In a walking robot's leg, this piece links a servo joint to the next leg section. Datum: joint axis x, from the servo's middle; z toward the next section, mm.

- Servo output disc: face at x 20.5, Ø22, four M2 threads on a 16 mm circle, on the y and z directions.
- Opposite side: bush shoulder at x −20.5, then a journal Ø7.8 × 2.9 long, under a Ø10 washer.
- The servo's tail points along z at rest and sweeps radius 40.1, from −28° to 100°.
- A second servo is fixed beside the first, its middle at y −35 or 35, depending on the joint. Its near face is 19 from the axis; at rest its tail ends at z 35.8, with lugs to 38.5. The piece must swing 28° toward it.
- Next section: flat face across z, within 58 of the axis; M2 screws or nuts at (±8, 0) and (0, ±8).
- Leads of three 1.4 mm wires need a place to be tied.
- Load: 1.62 N m about x, at servo stall.
- Indoors; 20,000 a year.

The 28° swing toward the second servo fixes the length. I put the web's outer face at z 52 and make it 4 mm thick. At 28° its inner edge, 14 mm to the side, is then at z 48 cos 28° − 14 sin 28° = 35.8, level with the end of that servo's tail; a shorter piece would strike sooner. Beyond the first servo's 40 mm sweep, 8 mm stays free. Two cheeks reach back to the axis, one for the output disc and one for the journal.

It is a single PC-ABS moulding, with slides for the cheeks' holes. Both cheeks have the same holes, so the output disc can be on either side. The cheeks are 3.4 mm thick at the axis and 4.3 mm near the web, where they are about 28 mm wide. Stall torque taken by one cheek gives about 5 MPa at the row of holes 16 mm from the axis.

The 8 mm hole runs on the 7.8 mm journal, and a 2.7 mm floor leaves the washer 0.2 mm of play. A wall along one web edge adds stiffness and clears the tail by about 0.6 mm. It must face away from the second servo: the web's bare edge reaches that servo at 28°, but the wall would strike its lugs at about 8°. Hexagonal pockets in the web take nuts or screw heads. Each corner has a window with a bar for tying leads.

The model, in FreeCAD:

```python
"""Long frame. The web's outer face is z = 0 and the joint axis runs along X at z = 52;
z points from the web to the joint, against the brief's z."""

import math
import FreeCAD as App
import Part
from FreeCAD import Vector

DRAFT = 0.6
GRID = 8  # pitch of all kit holes, and radius of the horn's hole circle
CROSS = [(GRID, 0), (0, GRID), (-GRID, 0), (0, -GRID)]
M2_HOLE = 2.2
M2_SEAT = 4.4
M2_POCKET = 4.1
SIDES = (-1, 1)
HORN_Z = 20.5
CHEEK, CHEEK_TIP, WEB, WEB_FLOOR = 3.5, 11.3, 4, 2.5
SCREW_FLOOR, WASHER_FLOOR, AXLE_HOLE, WASHER_D = 2.1, 2.7, 8, 10
TOE = 0.52  # draft of the cheeks' inner faces, which the horn screws draw flat
LONG_RISE = 52
NARROW_CREASE, NARROW_RUN, WINDOW_W, NARROW_CEILING = 6.5, 5.5, 9.4, 8
SKIRT_H = 13
NARROW_WINDOW = (16.8, 26)
LONG_HOLES = [(s * GRID, LONG_RISE - k * GRID) for s in SIDES for k in (2, 4)] + [(0, LONG_RISE - 3 * GRID)]
NARROW_TIE = (19.3, 2.6, 3.9)


def point(u, v, w, along):
    """The point (u, v) at w on an axis; (u, v) are (y, z) along X, (x, z) along Y and (x, y) along Z."""
    return {"X": Vector(w, u, v), "Y": Vector(u, w, v), "Z": Vector(u, v, w)}[along]


def discs(d, centres, start, end, along="Z"):
    way = point(0, 0, end - start, along)
    return [Part.makeCylinder(d / 2, abs(end - start), point(u, v, start, along), way) for u, v in centres]


def hexagons(across, centres, start, end):
    radius = across / 2 / math.cos(math.radians(30))
    corners = [polar(radius, math.radians(60 * k)) for k in range(6)]
    return [prism([(x + u, y + v) for u, v in corners], start, end) for x, y in centres]


def symmetric(*corners):
    """The outline whose right half runs through the corners."""
    return list(corners) + [(-u, v) for u, v in reversed(corners)]


def prism(corners, start, end, along="Z"):
    """Extrudes a closed outline between two places on an axis."""
    points = [point(u, v, start, along) for u, v in corners]
    face = Part.Face(Part.makePolygon(points + points[:1]))
    return face.extrude(point(0, 0, end - start, along))


def drafted_block(x0, x1, y0, y1, start, end, draft):
    """A block along Z that narrows toward the end."""
    inset = (end - start) * math.tan(math.radians(draft))
    front = [(x0, start), (x1, start), (x1 - inset, end), (x0 + inset, end)]
    side = [(y0, start), (y1, start), (y1 - inset, end), (y0 + inset, end)]
    return prism(front, y0 - 1, y1 + 1, "Y").common(prism(side, x0 - 1, x1 + 1, "X"))


def polar(radius, angle):
    return radius * math.cos(angle), radius * math.sin(angle)


def cheek_outline(half, crease, straight, rise, tip=CHEEK_TIP):
    """A cheek seen along the axis: full width up to straight (one height a side), then tangent to its round tip."""
    slope, corners = math.tan(math.radians(DRAFT)), []
    for side, height in zip(SIDES, straight):
        y = side * (half - (height - crease) * slope)
        angle = math.atan2(height - rise, y) + side * math.acos(tip / math.hypot(y, height - rise))
        u, v = polar(tip, angle)
        corners += [(side * (half - crease * slope), 0), (side * half, crease), (y, height), (u, rise + v)][::side]
    points = [Vector(0, y, z) for y, z in corners]
    arc = Part.Arc(points[-1], Vector(0, 0, rise + tip), points[0])
    return Part.Face(Part.Wire(Part.makePolygon(points).Edges + [arc.toShape()]))


def u_room(half, rise, crease, run, web=WEB):
    """The inside of a U-frame, seen across its width; the cheeks' tips are bevelled to lead the servo in."""
    inside = lambda z: half + (z - rise + GRID) * math.tan(math.radians(TOE))
    knee, mouth, top = max(crease + 1, web + 4), rise + GRID + 1.4, rise + 14
    return [(inside(knee) - run + 1, web), (inside(knee), knee), (inside(mouth), mouth), (inside(mouth) + 0.4 * (top - mouth), top)]


def u_section(half, rise, crease, run, web=WEB):
    outer = lambda z: half + CHEEK + (rise - z) * math.tan(math.radians(DRAFT))
    outside = [(outer(crease) - run, 0), (outer(crease), crease), (outer(rise + 14), rise + 14)]
    return symmetric(*outside, *reversed(u_room(half, rise, crease, run, web)))


def u_frame(half, rise, crease, run, cheek, web=WEB):
    """Web and two cheeks, each cheek with the horn's holes and the seat of an idler."""
    body = cheek.translated(Vector(-half - 6, 0, 0)).extrude(Vector(2 * (half + 6), 0, 0))
    body = body.common(prism(u_section(half, rise, crease, run, web), -30, 30, "Y"))
    axle = [(0, rise)]
    holes = [(u, rise + v) for u, v in CROSS]
    for side in SIDES:
        end = side * (half + 6)
        body = body.cut(discs(AXLE_HOLE, axle, side * (half - 1), end, "X") + discs(M2_HOLE, holes, side * (half - 1), end, "X"))
        body = body.cut(discs(M2_SEAT, holes, side * (half + SCREW_FLOOR), end, "X"))
        body = body.cut(discs(WASHER_D + 0.3, axle, side * (half + WASHER_FLOOR), end, "X"))
    return body


def web_holes(places, floor, thick, centre=AXLE_HOLE):
    """Kit holes whose pockets take a screw's head or a nut."""
    holes = discs(M2_HOLE, places, -0.5, thick + 0.5) + discs(centre, [(0, 0)], -0.5, thick + 0.5)
    return holes, hexagons(M2_POCKET, places, floor, thick + 0.5)


def corner_windows(start, end):
    """Cable ways through a frame's corners."""
    return [
        drafted_block(min(s * start, s * end), max(s * start, s * end), -WINDOW_W / 2, WINDOW_W / 2, 0, NARROW_CEILING, 1)
        for s in SIDES
    ]


def tie_bars(x, start, end):
    width = WINDOW_W + 1
    return [Part.makeBox(1.6, width, end - start, Vector(s * x - 0.8, -width / 2, start)) for s in SIDES]


def narrow_frame(half_width, straight, rise):
    cheek = cheek_outline(half_width, NARROW_CREASE, straight, rise)
    body = u_frame(HORN_Z, rise, NARROW_CREASE, NARROW_RUN, cheek)
    body = body.cut(corner_windows(*NARROW_WINDOW))
    body = body.fuse(tie_bars(*NARROW_TIE)).removeSplitter()
    holes, pockets = web_holes(CROSS, WEB_FLOOR, WEB)
    return body.cut(holes).cut(pockets)


def skirt(half_width, height, corner):
    """A wall that stiffens one edge of the web."""
    wall = drafted_block(-HORN_Z - 1, HORN_Z + 1, half_width - 2.5, half_width - 0.3, WEB - 0.1, height + corner, 1)
    wall = wall.cut(prism(symmetric((HORN_Z - corner, height), (HORN_Z + 1, height + corner + 1)), -20, 20, "Y"))
    return wall.common(prism(symmetric((HORN_Z - 1, 3), (HORN_Z + 1, NARROW_CREASE), (HORN_Z + 1, 30)), -20, 20, "Y"))


def make_long_frame():
    frame = narrow_frame(14, (30, 30), LONG_RISE)
    frame = frame.fuse(skirt(14, SKIRT_H, 3.5)).removeSplitter()
    return frame.cut(discs(2, LONG_HOLES, -26, 26, "X")).removeSplitter()


result = make_long_frame()
Part.show(result)
```
